Structural tray of a robot's outer arm. Origin: elbow axis at the underside; tool axis at x 175; mm.
- Elbow flange: 98 across, seats at z 5; 80 spigot; M4 on 90 at 20, 68, 95, 120, 150, 210, 240, 265, 292, 340°. Those at 68, 95, 265, 292° are studs of hexagonal posts, 7.9 across flats, that stand at z 10.
- Nose, from below: 65 spigot at x 175; M3 on 73 at 0, 42, 138, 180, 222, 318°.
- Nut support, z 50: M4 at x 175 ±11.5, y ±39.7; 4 mm dowels at y ±41.3; 71 free between for a belt.
- Motor plates, z 45, sliding ±2: M4 at (35, −48.5), (77, −46.5), (46.5, 2), (36.5, 31), (44, 48.5), (100, 45). Earth: (123, 44).
- Countershaft housing, z 10, sliding ±2: 60 foot at (102.8, −11.4), M4 on 46 at −24, 96, 216°.
- Cover, 2 thick, at z 48: M3 from below at (20, ±54.8), (140, ±48.8).
- Stop peg: 17 across, x 110, M8. Mastering pin: 4, x 55.
- Peak 34 N m. 1,000 yearly.

Seats at many heights in one stiff tray call for a casting, and 1,000 a year carries the patterns. It is A356, sand cast, with 5 mm walls and a 6 mm floor. The outline is two round ends joined by shallow arcs, 121 mm wide at the elbow.

The motor plates' posts rise from the floor. Those near a side run into the wall, which stiffens them. The cutter that faces their tops runs 4 mm to either side of each thread, so that the plates can slide. Two ledges carry the nut support, with flats 71 mm apart for the belt.

Round the elbow and nose bores the floor thickens into pads, where screw heads bear at z 10 and 9.5. The underside is faced, then bored for the flange, the nose and the stop peg.

The rim ends in a lip 2 mm high, set in 2.3 mm, so the cover's wall locates outside it. Notches in the lower edge let the cover's screws in from below. Bosses have 2° of draft, the outside 2.5°, and milled faces 1.5 mm of stock.

CAD program (CadQuery, mm):

```python
"""Chassis. Origin on the elbow axis (J2); heights are from the robot's mounting face, so the underside is at z 232."""

import math
import cadquery as cq

OUTER = 175
MASTER_D, MASTER_DEPTH, MASTER_X = 4, 4, (-50, 55)  # from J1 and from J2
PITCH = {3: 0.5, 4: 0.7, 5: 0.8, 8: 1.25}
CLEAR = {3: 3.4, 4: 4.5, 5: 5.5, 8: 9}
CONE_HEAD = 2.24  # ISO 10642 head over thread diameter
EDGE = 0.5  # lead-in chamfers
STOCK = 1.5  # on cast faces that are machined
ARM_LOW = 185
ARM_SEAT = 6.5
PEG_X = 110
PEG_CORE = (17, 11)
PEG_SUNK = 4
PEG_BOSS_D = 24
GEAR_17 = dict(h=26.5)
HUB_TOP = 6
MOTOR_400 = dict(shaft=(14, 30))
MOTOR_BACK = MOTOR_400["shaft"][1] - HUB_TOP  # motor face to gear face
J2_GEAR_Z = ARM_LOW + ARM_SEAT + GEAR_17["h"]
ELBOW_D = 98
ELBOW_LOW = 231
ELBOW_T = 6
ELBOW_PCD = 90
ELBOW_SPIGOT, ELBOW_ROOM = 80, 99  # in the chassis
ELBOW_SCREW_TURNS, POST_TURNS = (20, 120, 150, 210, 240, 340), (68, 95, 265, 292)
TAIL_R, NOSE_R, NOSE_X, SIDE_R = 60.5, 49, 179.5, 900  # outline at the seam
CHASSIS_LOW, SEAM, LIP_TOP, LIP_IN = 232, 280, 282, 2.3
CHASSIS_DRAFT, KEEL_IN, KEEL_Z = 2.5, 7.5, (243, 266)  # the facet round the underside rises toward the nose
CHASSIS_WALL, CHASSIS_FLOOR, PAD_Z, DECK_Z, BOSS_D, BOSS_DRAFT = 5, 238, J2_GEAR_Z + MOTOR_BACK, 277, 11, 2
COVER_SCREW_X, COVER_SCREW_IN, NOTCH_D, NOTCH_TOPS = (20, 140), 6.3, 6.5, (247, 247, 253.5, 253.5)
NOTCH_W, NOTCH_CROWN = 7.938, 0.3  # each notch is milled to a level spot face, just under its cast crown, on which the drill starts
COVER_SCREW_Z = 276
NOSE_D = (71, 82)
NOSE_SPIGOT = 65
NOSE_PCD = 73
NOSE_TURNS = (0, 42, 138, 180, 222, 318)
NOSE_SCREW_Z = PAD_Z - 0.5  # spot faces under the screw heads
LEG_R = (37.2, 45.5)
LEG_W = 35
BELT_WAY = 71  # the J4 output belt runs out between flats on the support's legs and on their ledges
SUPPORT_SCREWS = [(x, s * 39.7) for x in (-11.5, 11.5) for s in (-1, 1)]
SUPPORT_DOWELS = [(0, -41.3), (0, 41.3)]
DOWEL_L = 12
DOWEL_PRESS = 3.98
HTD_5M = dict(pitch=5)
SECOND_BELT = dict(HTD_5M, small=15, large=42, teeth=59, heading=189)  # pulls 254 N at J4's peak, and bears 270
J4_POSTS, J3_POSTS, SLIDE, ARM_EARTH = [(35, -48.5), (77, -46.5), (46.5, 2)], [(36.5, 31), (44, 48.5), (100, 45)], 4, (123, 44)
HOUSING_FOOT = (60, 4)
HOUSING_PCD = 46
COUNTER_TURN = -24


def tan(degrees):
    return math.tan(math.radians(degrees))


def polar(r, degrees, about=(0, 0)):
    return about[0] + r * math.cos(math.radians(degrees)), about[1] + r * math.sin(math.radians(degrees))


def circle_of(pcd, count, start=0):
    return [polar(pcd / 2, start + 360 * k / count) for k in range(count)]


def box(x0, x1, y0, y1, z0, z1):
    return cq.Workplane(origin=(x0, y0, z0)).box(x1 - x0, y1 - y0, z1 - z0, centered=False)


def cone(r0, r1, z0, z1, at=(0, 0)):
    return cq.Solid.makeCone(r0, r1, z1 - z0, cq.Vector(*at, z0))


def holes(part, face, at, d, depth):
    """Holes into the plane face, against its normal."""
    return part.copyWorkplane(face).pushPoints(at).hole(d, depth)


def bore(part, d, z0, z1, at=((0, 0),)):
    return holes(part, top(z1), at, d, z1 - z0)


def tap_drill(m):
    return round(m - PITCH[m], 1)


def tap_drill_depth(m, depth):
    return depth + 2 * PITCH[m]


def tapped(part, face, at, m, depth):
    """Blind threads, with the tap drill running on."""
    part = holes(part, face, at, m, depth)
    return holes(part, face, at, tap_drill(m), tap_drill_depth(m, depth))


def reamed(part, face, at, d, depth):
    """Blind holes for pins, with the drill running on."""
    part = holes(part, face, at, d, depth)
    return holes(part, face, at, round(d - 0.2, 1), depth + 1)


def countersunk(part, face, at, m, depth):
    return part.copyWorkplane(face).pushPoints(at).cskHole(CLEAR[m], CONE_HEAD * m, 90, depth)


def top(z):
    return cq.Workplane(origin=(0, 0, z))


def under(z):
    """The plane at z, looking down; y is mirrored in it."""
    return cq.Workplane(cq.Plane(cq.Vector(0, 0, z), cq.Vector(1, 0, 0), cq.Vector(0, 0, -1)))


ELBOW_SCREWS, POSTS = ([polar(ELBOW_PCD / 2, a) for a in turns] for turns in (ELBOW_SCREW_TURNS, POST_TURNS))


def plan(inset=0):
    """The outline's four arcs, anticlockwise from the tail, as (centre, radius, from, to)."""
    a, b = SIDE_R - TAIL_R, SIDE_R - NOSE_R
    x = (a * a - b * b + NOSE_X ** 2) / (2 * NOSE_X)
    y = math.sqrt(a * a - x * x)
    tail, nose = math.degrees(math.atan2(y, -x)), math.degrees(math.atan2(y, NOSE_X - x))
    return [((0, 0), TAIL_R - inset, tail, 360 - tail), ((x, y), SIDE_R - inset, -tail, -nose),
            ((NOSE_X, 0), NOSE_R - inset, -nose, nose), ((x, -y), SIDE_R - inset, nose, tail)]


def plan_wire(z, inset):
    """The outline at a height; z and inset are numbers, or functions of x."""
    def point(k, t):
        def at(step):
            centre, r, a, b = plan(step)[k]
            return polar(r, a + (b - a) * t, centre)
        x = at(0)[0]
        return cq.Vector(*at(inset(x) if callable(inset) else inset), z(x) if callable(z) else z)
    return cq.Wire.assembleEdges([cq.Edge.makeThreePointArc(point(k, 0), point(k, 0.5), point((k + 1) % 4, 0)) for k in range(4)])


def half_width(x, inset=0):
    centre, r, *_ = plan(inset)[3]
    return centre[1] + math.sqrt(r * r - (x - centre[0]) ** 2)


def wall_heading(x, y):
    """The way in which the side wall faces at a place."""
    centre = plan()[3 if y > 0 else 1][0]
    return math.degrees(math.atan2(y - centre[1], x - centre[0]))


def keel(x):
    return KEEL_Z[0] + (KEEL_Z[1] - KEEL_Z[0]) * (x + TAIL_R) / (NOSE_X + NOSE_R + TAIL_R)


def pitch_r(belt, pulley):
    return belt[pulley] * belt["pitch"] / (2 * math.pi)


def belt_span(belt):
    """Distance between the pulleys for the belt's number of teeth."""
    r1, r2, length = pitch_r(belt, "small"), pitch_r(belt, "large"), belt["teeth"] * belt["pitch"]
    span = length / 3
    for _ in range(30):
        a = math.asin((r2 - r1) / span)
        span = (length - r1 * (math.pi - 2 * a) - r2 * (math.pi + 2 * a)) / (2 * math.cos(a))
    return span


QUILL = (OUTER, 0)
COVER_SCREWS = [(x, s * round(half_width(x, inset=COVER_SCREW_IN), 2)) for x in COVER_SCREW_X for s in (-1, 1)]
NOTCH_FACES = [(at, z - NOTCH_CROWN) for at, z in zip(COVER_SCREWS, NOTCH_TOPS)]
COUNTER_AT = polar(belt_span(SECOND_BELT), SECOND_BELT["heading"], QUILL)
HOUSING_SCREWS = circle_of(HOUSING_PCD, 3, COUNTER_TURN)
HOUSING_PADS = [(COUNTER_AT[0] + x, COUNTER_AT[1] + y) for x, y in HOUSING_SCREWS]
NOSE_SCREWS = [polar(NOSE_PCD / 2, a) for a in NOSE_TURNS]
DECK_POSTS = J4_POSTS + J3_POSTS + [ARM_EARTH]
POST_FACES = [(x + s * SLIDE, y) for x, y in DECK_POSTS for s in (-1, 0, 1)]  # drawn out right across each post's web, so that the plates can slide
POST_FACE_D, PAD_FACE_D, SPOT_D = 14.287, HOUSING_FOOT[0] + SLIDE, 11
CAST_TOP, CAST_LOW = LIP_TOP + STOCK, CHASSIS_LOW - STOCK
CHASSIS_SEATS = [((0, 0), ELBOW_SPIGOT, ELBOW_LOW + ELBOW_T, PAD_Z + 2), (QUILL, NOSE_SPIGOT, CHASSIS_LOW, PAD_Z + 2), ((PEG_X, 0), PEG_CORE[0], CHASSIS_LOW, CHASSIS_LOW + PEG_SUNK)]


def at_quill(points):
    return [(x + OUTER, y) for x, y in points]


def chassis_outside():
    """The chassis as cast, seen from below."""
    def lean(x):
        return (SEAM - keel(x)) * tan(CHASSIS_DRAFT)

    def foot(x):
        return KEEL_IN + STOCK * (KEEL_IN - lean(x)) / (keel(x) - CHASSIS_LOW)

    tub = cq.Workplane(obj=cq.Solid.makeLoft([plan_wire(CAST_LOW, foot), plan_wire(keel, lean), plan_wire(CAST_TOP, (SEAM - CAST_TOP) * tan(CHASSIS_DRAFT))], True))
    tub = tub.cut(cone(ELBOW_D / 2 - STOCK, ELBOW_D / 2 - STOCK - 0.5, CAST_LOW, ELBOW_LOW + ELBOW_T - STOCK))
    for (x, y), z in zip(COVER_SCREWS, NOTCH_TOPS):  # notches for the cover's screws
        r, h = NOTCH_W / 2, z - CAST_LOW + 1
        arch = cq.Sketch().polygon([(-r - 0.2, 0), (r + 0.2, 0), (r - 0.6, h), (0.6 - r, h), (-r - 0.2, 0)]).vertices(">Y").fillet(r - 1)
        heading = wall_heading(x, y)
        wall = cq.Plane(cq.Vector(x, y, CAST_LOW - 1), cq.Vector(*polar(1, heading + 90), 0), cq.Vector(*polar(1, heading), -tan(CHASSIS_DRAFT)))
        tub = tub.cut(cq.Workplane(wall).placeSketch(arch).extrude(10))
    return tub


def chassis_room():
    """The inside of the chassis as cast, with its pads, posts and ledges left standing."""
    low = CHASSIS_FLOOR - 1

    def post(at, d, z, to_wall=False):
        foot = d + 2 * (z - low) * tan(BOSS_DRAFT)
        if not to_wall:
            return cone(foot / 2, d / 2, low, z, at)
        reach = 16
        return (
            cq.Workplane(origin=(at[0], at[1] + math.copysign(reach / 2, at[1]), low))
            .slot2D(reach + foot, foot, 90)
            .workplane(offset=z - low)
            .slot2D(reach + d, d, 90)
            .loft(ruled=True)
        )

    pad = PAD_Z + STOCK
    room = cq.Workplane(obj=cq.Solid.makeLoft([
        plan_wire(CHASSIS_FLOOR, KEEL_IN + CHASSIS_WALL - 1),
        plan_wire(lambda x: keel(x) + 3, lambda x: CHASSIS_WALL + (SEAM - keel(x)) * tan(CHASSIS_DRAFT)),
        plan_wire(CAST_TOP, CHASSIS_WALL),
    ], True))
    room = room.faces("<Z").edges().fillet(4)
    # pads round the J2 motor and the nose
    room = room.cut(cone(TAIL_R + 2, ELBOW_D / 2 + 2, low, pad))
    room = room.cut(cone(NOSE_R + 2, NOSE_D[1] / 2 + 1, low, pad, QUILL))
    for at in HOUSING_PADS:
        room = room.cut(post(at, BOSS_D + 1, pad))
    room = room.cut(post((PEG_X, 0), PEG_BOSS_D, pad))
    for at in DECK_POSTS:
        room = room.cut(post(at, BOSS_D, DECK_Z + STOCK, abs(at[1]) > 40))
    for at in COVER_SCREWS:
        room = room.cut(post(at, BOSS_D, CAST_TOP + 0.5, True))
    for s in (-1, 1):  # ledges for the screw nut's support
        def ledge(z):
            grow = (LIP_TOP - z) * tan(BOSS_DRAFT)
            w, r, y = LEG_W / 2 + grow, LEG_R[0] - grow, BELT_WAY / 2 - grow
            x = math.sqrt(r * r - y * y)
            ends = [cq.Vector(OUTER + u, s * v, z) for u, v in ((x, y), (w, y), (w, 60), (-w, 60), (-w, y), (-x, y))]
            sides = [cq.Edge.makeLine(a, b) for a, b in zip(ends, ends[1:])]
            return cq.Wire.assembleEdges([*sides, cq.Edge.makeThreePointArc(ends[-1], cq.Vector(OUTER, s * r, z), ends[0])])
        room = room.cut(cq.Workplane(obj=cq.Solid.makeLoft([ledge(low), ledge(CAST_TOP + 0.5)], True)))
    for at, d, z in (((0, 0), ELBOW_SPIGOT, ELBOW_LOW + ELBOW_T - STOCK), (QUILL, NOSE_SPIGOT, CAST_LOW)):  # cored holes
        room = room.union(cone(d / 2 - STOCK - 1, d / 2 - STOCK, z, pad + 1, at))
    return room


chassis = chassis_outside().cut(chassis_room())

# underside: face, the seats of the elbow flange, the nose and the stop peg, notches for the cover's screws
chassis = chassis.cut(box(-80, 250, -80, 80, CAST_LOW - 1, CHASSIS_LOW))
chassis = bore(chassis, ELBOW_ROOM, CHASSIS_LOW, ELBOW_LOW + ELBOW_T)
for at, d, z0, z1 in CHASSIS_SEATS:
    chassis = bore(chassis, d, z0, z1, [at])
    chassis = chassis.cut(cone(d / 2 + EDGE, d / 2, z0, z0 + EDGE, at))
chassis = reamed(chassis, under(CHASSIS_LOW), [(MASTER_X[1], 0)], MASTER_D, MASTER_DEPTH)
for at, z in NOTCH_FACES:
    chassis = bore(chassis, NOTCH_W, CHASSIS_LOW, z, [at])
    chassis = bore(chassis, NOTCH_D, z, COVER_SCREW_Z, [at])
chassis = bore(chassis, CLEAR[3], COVER_SCREW_Z, CAST_TOP, COVER_SCREWS)

# rim, with a lip inside the cover
chassis = chassis.cut(box(-80, 250, -80, 80, LIP_TOP, CAST_TOP + 1))
chassis = chassis.cut(cq.Workplane(obj=cq.Solid.extrudeLinear(plan_wire(SEAM, -3), [plan_wire(SEAM, LIP_IN)], cq.Vector(0, 0, 5))))

# screws of the elbow flange and the nose
chassis = bore(chassis, SPOT_D, PAD_Z, PAD_Z + 10, ELBOW_SCREWS + POSTS)
chassis = bore(chassis, CLEAR[4], CHASSIS_LOW, PAD_Z, ELBOW_SCREWS + POSTS)
chassis = bore(chassis, NOTCH_D, NOSE_SCREW_Z, PAD_Z + 10, at_quill(NOSE_SCREWS))
chassis = bore(chassis, CLEAR[3], CHASSIS_LOW, PAD_Z, at_quill(NOSE_SCREWS))

# seats of the countershaft housing, the motor plates and the nut support
chassis = bore(chassis, PAD_FACE_D, PAD_Z, PAD_Z + 3, [COUNTER_AT])
chassis = countersunk(chassis, top(PAD_Z), [(PEG_X, 0)], 8, PAD_Z - CHASSIS_LOW)
chassis = bore(chassis, 4, CHASSIS_LOW, PAD_Z, HOUSING_PADS)
chassis = bore(chassis, POST_FACE_D, DECK_Z, SEAM + 4, POST_FACES)
chassis = tapped(chassis, top(DECK_Z), DECK_POSTS, 4, 9.5)
chassis = tapped(chassis, top(LIP_TOP), at_quill(SUPPORT_SCREWS), 4, 9.5)
chassis = reamed(chassis, top(LIP_TOP), at_quill(SUPPORT_DOWELS), DOWEL_PRESS, DOWEL_L / 2 + 1)

result = chassis
```
